Each track of an 850 kg crawler is driven by one of these shafts, 600 a year. Measured outward from the inner face of the inner bearing, it runs in two ball bearings of 35 mm bore at 0 to 14 and 264 to 278 mm, already pressed into a tube through which it is pushed from outside; a lip seal for 42 mm runs at 280 to 290. Inside, from -44 to 0, it carries a gear with a 30 mm hexagon bore, held by an M12 screw; its 20° teeth, 114 mm in pitch diameter, lie from -44 to -18. Outside, from 294, it carries a sprocket hub 45 mm long with a 1:10 taper that starts at 41.8 mm, a 10 × 8 × 32 key at 300 to 332, for which the hub's keyway reaches 23.3 mm from the axis, and an M16 draw screw. Worst case is 510 N m with a track pull of 5.6 kN at 328 mm.

The pull acts 57 mm outside the outer bearing's centre, so it bends the shaft there with 5.6 × 57 = 320 N m. On 35 mm that is 76 MPa, reversing every turn, with 61 MPa of torsion. The gear bends it harder: 510 N m at a radius of 57 mm is 9.5 kN on its teeth, 38 mm inside the inner bearing's centre, which makes 360 N m and 86 MPa there. Where the 30 mm hexagon ends it takes 9.5 × 31 = 295 N m, about 105 MPa in its corners, with about 100 MPa of torsion; together that is about 200 MPa. Quenched and tempered 42CrMo4 yields at 650 MPa and bears some 350 MPa of reversing bending, so it carries that with room for shocks.

The corners at the collar and at the hexagon's end lie just where the shaft bends at every turn, so both are rounded: the first with 0.6 mm, which the bearing's 1 mm corner clears, and the second with 0.4 mm. Left sharp, with the 0.1 mm or so of a tool's point, the second would raise its 105 MPa about 3.4 times, to some 350 MPa, which is all that the steel bears. Rounded, it raises them about 2.5 times, to 260 MPa, which leaves a quarter for shocks; the first lies 50 mm from the pull, where 5.6 × 50 = 280 N m makes 67 MPa, and raises that about 2.4 times, to 160 MPa. The gear's designer is asked to chamfer the edge of its bore 0.5 mm at the bearing's end, all round the hexagon, to clear the radius.

The bar is turned, then the hexagon and keyway are milled and the seats ground. The hexagon's cutter has corners of 0.4 mm, and the wheel for the outer seat one of 0.6 mm. Diameters grow toward the outside, apart from a relief and the final taper, because the shaft enters from there. Between the bearing seats it drops to 34.4 mm, with 2 mm ramps, so the press fit acts over 14 mm in each bearing and not over the whole length.

The 42 mm collar stops against the outer bearing and is also the seal's running surface. Its inner edge rises from 40 to 42 mm over the 2 mm ahead of the seal, so the seal can go into the tube with the bearings and does not meet the keyway. Only a seal renewed later, with the shaft in place, goes on over the taper, with the keyway covered. A free lip is some 1 to 1.5 mm smaller than its shaft, so a 0.5 mm chamfer, which starts at 41 mm, would catch it. The lip is greased, and both seats have entered their bearings and centre the shaft before the collar reaches it. A deeper lead would take too much of the face against the bearing, whose ring is flat only from 37 mm. The taper follows directly and lets the M16 screw pull the hub tight without play.

CAD program (build123d, mm):

```python
"""Half shaft. Its inner end is z = 0 and z runs outward, so the inner face of the inner bearing is at z = 43.7.
KEY_X and BULL_X count from the machine's middle, which lies 82 inside that face."""

import math
from build123d import *

def polar(r, angle, centre=(0, 0)):
    return (centre[0] + r * math.cos(math.radians(angle)), centre[1] + r * math.sin(math.radians(angle)))


def heading(a, b):
    return math.degrees(math.atan2(b[1] - a[1], b[0] - a[0]))


def ring_of(r, count, first=0):
    return [polar(r, first + 360 * k / count) for k in range(count)]


SIDES = (1, -1)  # inner and outer end of the keyway
CORE = {3: 2.5, 4: 3.3, 5: 4.2, 6: 5, 8: 6.8, 10: 8.5, 12: 10.2, 16: 14}
K5 = 0.01
AXLE_HEX = 30
HUB_KEY = (10, 8, 32)
KEY_X = 398
KEY_FLOOR = 15
BULL_X = 38
HEX_CORNER, COLLAR_CORNER = 0.4, 0.6  # radii where the shaft bends most
# The first seat is turned from 0.7 before the flats' end, so that their radius runs out on it; a lead 2 long takes the collar into its seal
HALF_SHAFT = ([(34.8, 43), (35 + K5, 14.7), (35 + K5, 34.4, 2), (34.4, 246), (34.4, 35 + K5, 2), (35 + K5, 14), (40, 42, 2), (42, 12), (42, 37.5, 45)],
              [(12, 24), (CORE[12], 6), (0, 314.7), (CORE[16], 8), (16, 28)])


def course(a, b):
    """Heading of the line that touches circles a and b, each (x, y, r), with both on its left."""
    return heading(a, b) + math.degrees(math.asin((a[2] - b[2]) / math.dist(a[:2], b[:2])))


def lap(circles, inset=0, closed=True):
    """Lines and arcs drawn anticlockwise round the circles; a negative radius turns the other way."""
    ring = [(x, y, r - inset) for x, y, r in circles]
    pairs = list(zip(ring, ring[1:] + ring[:closed]))
    ways, edges = [course(a, b) - 90 for a, b in pairs], []
    for k, (a, b) in enumerate(pairs):
        edges.append(Edge.make_line(polar(a[2], ways[k], a), polar(b[2], ways[k], b)))
        if b[2] and (closed or k + 1 < len(pairs)):
            sweep = (ways[(k + 1) % len(ways)] - ways[k]) % math.copysign(360, b[2])
            edges.append(Edge.make_three_point_arc(*(polar(b[2], ways[k] + sweep * f, b) for f in (0, 0.5, 1))))
    return edges


def corners(points, closed=True):
    """The circles that round the corners (x, y) or (x, y, radius) of a polyline."""
    circles = []
    for k, here in enumerate(points):
        if len(here) < 3 or not closed and k in (0, len(points) - 1):
            circles.append((*here[:2], 0))
            continue
        way = heading(points[k - 1], here)
        turn = (heading(here, points[(k + 1) % len(points)]) - way + 180) % 360 - 180
        r = math.copysign(here[2], turn)
        circles.append((*polar(r / math.cos(math.radians(turn / 2)), way + 90 + turn / 2, here), r))
    return circles


def hull(circles, inset=0):
    return Face(Wire(lap(circles, inset)))


def outline(points, inset=0):
    return hull(corners(points), inset)


def slot(a, b, width):
    return hull([(*a, width / 2), (*b, width / 2)])


def lathe_line(steps, way=1, edge=0.5):
    """(radius, z) corners of an outside (way 1) or a bore (way -1); each edge that leads from an end is chamfered."""
    points, z = [], 0
    for k, step in enumerate(steps):
        r0, r1, length = step[0] / 2, step[-2] / 2, step[-1]
        leads = lambda r, others: r0 == r1 > 0 and length > 2 * edge and all(way * (r - d / 2) > edge + 0.05 for s in others for d in s[:-1])
        ramp = lambda r, others, end: bool(others) and 0 < way * (others[0][end] / 2 - r) <= 0.55  # up to a slightly larger step
        points += [(r0 - way * edge, z), (r0, z + edge)] if leads(r0, steps[:k]) else [(r0, z + ramp(r0, steps[:k][::-1], -2))]
        z = round(z + length, 6)
        points += [(r1, z - edge), (r1 - way * edge, z)] if leads(r1, steps[k + 1:]) else [(r1, z - ramp(r1, steps[k + 1:], 0))]
    return [p for k, p in enumerate(points) if k == 0 or math.dist(p, points[k - 1]) > 1e-6]


ACROSS = Plane.YZ


def pad(face, z0, z1, on=Plane.XY, mode=Mode.ADD):
    faces = face if isinstance(face, list) else [face]
    extrude([on.offset(z0) * f for f in faces], amount=z1 - z0, dir=on.z_dir, mode=mode)


def pocket(face, z0, z1, on=Plane.XY):
    pad(face, z0, z1, on, Mode.SUBTRACT)


def turned(outside, bore=(), at=Location(), edge=0.5, mode=Mode.ADD):
    line = lathe_line(outside, 1, edge)
    inside = lathe_line(bore, -1, edge) if bore else [(0, 0), (0, line[-1][1])]
    section = Face(Wire.make_polygon([(r, 0, z) for r, z in line + inside[::-1]]))
    revolve(at * section, Axis.Z.located(at), mode=mode)


def hex_flats(flats, z0, z1, corner):
    """Mills six flats from the end at z0; the cutter leaves a radius where they stop at z1."""
    cut = outline([(flats / 2, z0 - 1), (flats, z0 - 1), (flats, z1), (flats / 2, z1, corner)])
    for x, y in ring_of(1, 6, 30):
        pocket(cut, -flats, flats, Plane(origin=(0, 0, 0), x_dir=(x, y, 0), z_dir=(y, -x, 0)))


HALF_SHAFT_FLATS, HALF_SHAFT_X = [(AXLE_HEX, 0, 43.7, HEX_CORNER)], BULL_X + 0.3
COLLAR_Z = sum(step[-1] for step in HALF_SHAFT[0][:6])
KEY_ENDS = [(0, KEY_X - HALF_SHAFT_X - way * (HUB_KEY[2] - HUB_KEY[0]) / 2) for way in SIDES]

with BuildPart() as p:
    turned(*HALF_SHAFT)
    fillet([edge for edge in p.edges() if abs((edge @ 0).Z - COLLAR_Z) < 0.01 and abs(edge.length - math.pi * (35 + K5)) < 0.01], COLLAR_CORNER)
    hex_flats(*HALF_SHAFT_FLATS[0])
    pocket(slot(*KEY_ENDS, HUB_KEY[0]), KEY_FLOOR, 30, ACROSS)

result = p.part
```
